Every moving joint of a small linkage-driven walking robot needs one of these, 180 a year in all. It sits on an M3 screw and lets a brass strip, 1.2 mm thick with a reamed 5 mm hole, turn freely while the nut is fully tight at about 830 N. It must also stop the strip from sliding off outward. Its inner end bears on a steel washer with a 3.2 mm bore, or on the next bush. The strip loads it sideways with up to 72 N, swinging or turning at up to 53 rpm with a drop of oil. Three of these joints stack on one crank pin, where a taller stack puts a longer lever on the pin.

The nut has to clamp something other than the strip, so I make a flanged bush with a journal slightly longer than the strip is thick. At 1.4 mm it leaves 0.2 mm of end play however hard the nut is drawn. The journal is 4.95 mm across, 0.05 mm under the hole.

It is turned, drilled and parted off from 303 stainless bar in one set-up, which keeps journal and bore true to each other. 303 cuts freely and will not rust if the oil dries out.

The flange is 9 mm across, 2 mm beyond the hole all round, so the strip cannot slip past it. It is only 0.75 mm thick, to keep the crank-pin stack short. The bore is 3.1 mm, close on the screw.

A 0.1 mm chamfer leads the journal into the strip. The end then seats on 9.7 mm², or 86 MPa under the nut's load. The strip's 72 N is only 72/(4.95 × 1.2) = 12 MPa on the journal.

The part in CadQuery (millimetres):

```python
"""Pivot bush."""

import cadquery as cq

STRIP_T = 1.2  # strong in its plane; a side knock of 7 to 9 N bends a leg or a long link
PIVOT_HOLE = 5  # reamed, where a strip runs on a bush
PLAY = 0.1  # end play on each face of a strip
BUSH_FLANGE = (9, 0.75)
BUSH_D = PIVOT_HOLE - 0.05
BUSH_L = STRIP_T + 2 * PLAY
BUSH_BORE = 3.1
BUSH_CHAMFER = 0.1

bush = (
    cq.Workplane("XY")
    .circle(BUSH_FLANGE[0] / 2)
    .extrude(BUSH_FLANGE[1])
    .faces("<Z")
    .workplane()
    .circle(BUSH_D / 2)
    .extrude(BUSH_L)
    .faces("<Z")
    .edges()
    .chamfer(BUSH_CHAMFER)
    .faces(">Z")
    .workplane()
    .hole(BUSH_BORE)
)

result = bush
```
